Behind an outdoor wall charger for cars, a rear cable entry stays shut until an installer wants it for conduit. This part shuts it.

- Entry: M25 x 1.5, tapped 12 mm deep from the flat face of a metal boss. That face is the datum.
- Seal: a rubber washer, 25.2 x 32 x 2 mm, lies on the face and is to be squeezed to 1.6 mm.
- Wall bracket: its sheet lies 11.5 to 13 mm above the face, with a 30 mm opening centred on the entry. The cap shall fill that opening as far as the wall side, and no further.
- Under the bracket, a circle of 40 mm round the axis is free.
- The cap is fitted and removed with a spanner while the bracket is off. Cooling fins then still stand 3 mm above the face from 22 mm off the axis, and a wall 9 mm above it from 26 mm.
- Mains wiring lies inside the entry. Outside: rain, -30 to 50 °C, IP54.
- 20,000 a year.

One screwed plug can both seal the entry and fill the opening in the bracket. It is injection moulded in glass-filled nylon, stiff enough for a spanner and flame-retardant because mains lies behind it. The thread is formed in the tool.

- The thread is 11 mm long. With the washer squeezed, 9.4 mm of it enters, about six turns. Its end stays 2.6 mm inside the tapped length, away from the wiring.
- The hexagon is 33 mm across flats, so it covers the 32 mm washer all round. It is 6 mm thick for the spanner's sake: an open spanner strikes the wall, and a 33 mm socket, about 45 mm across outside, lands on the fins. Of a hexagon 2.5 mm thick it would grip only 1.6 + 2.5 - 3 = 1.1 mm; of this one it grips 1.6 + 6 - 3 = 4.6 mm, and 11.5 - 1.6 - 6 = 3.9 mm stay free under the bracket.
- Above it a round plug, 29 mm across at its foot, passes through the 30 mm opening. Its top stands 11.4 mm over the washer: 11.4 + 1.6 = 13 mm, level with the wall side.
- A core from below, 20.5 mm across at its mouth, leaves 2.25 mm behind the thread's crests and 2.5 mm at the top. A solid plug would cool slowly and sink. The hexagon stays the thickest place, 6.4 mm from core to flat, so the gate lies on one of its rounded corners, to pack it longest and keep the washer's face from sinking.

The model, in CadQuery:

```python
"""Entry cap. z = 0 is the hexagon's underside, on the squeezed washer, 1.6 mm above the boss's face; z rises toward the wall."""

from math import cos, pi, radians, sin, tan
import cadquery as cq

BACK_Z = 72
ENTRY_THREAD = 25
ENTRY_H = 18
ENTRY_DEEP = 12
ENTRY_SEAL = 1.6
CAP_AF = 33
BRACKET_Z = 103
ENTRY_HOLE = 30


def post(d, z0, z1, draft=1.0):
    """A round boss or core pin, d across at z0, that narrows toward z1."""
    h = abs(z1 - z0)
    return cq.Workplane(
        obj=cq.Solid.makeCone(
            d / 2, d / 2 - h * tan(radians(draft)), h, cq.Vector(0, 0, z0), cq.Vector(0, 0, z1 - z0)
        )
    )


top = BRACKET_Z - BACK_Z - ENTRY_H - ENTRY_SEAL

# spanner flats under the bracket, 6 mm thick because a socket stops on the fins, 3 mm above the face
corner_r = CAP_AF / 2 / cos(pi / 6)
corners = [(corner_r * cos(radians(a)), corner_r * sin(radians(a))) for a in range(30, 390, 60)]
hexagon = cq.Sketch().polygon(corners + corners[:1]).vertices().fillet(3)

result = (
    cq.Workplane("XY")
    .placeSketch(hexagon)
    .extrude(6, taper=1)
    .union(post(ENTRY_HOLE - 1, 6, top, 2))
    .faces(">Z")
    .edges()
    .fillet(0.6)
    .union(cq.Workplane("XY").circle(ENTRY_THREAD / 2).extrude(1 - ENTRY_DEEP))
    .cut(post(ENTRY_THREAD - 4.5, 1 - ENTRY_DEEP, top - 2.5))
)
```
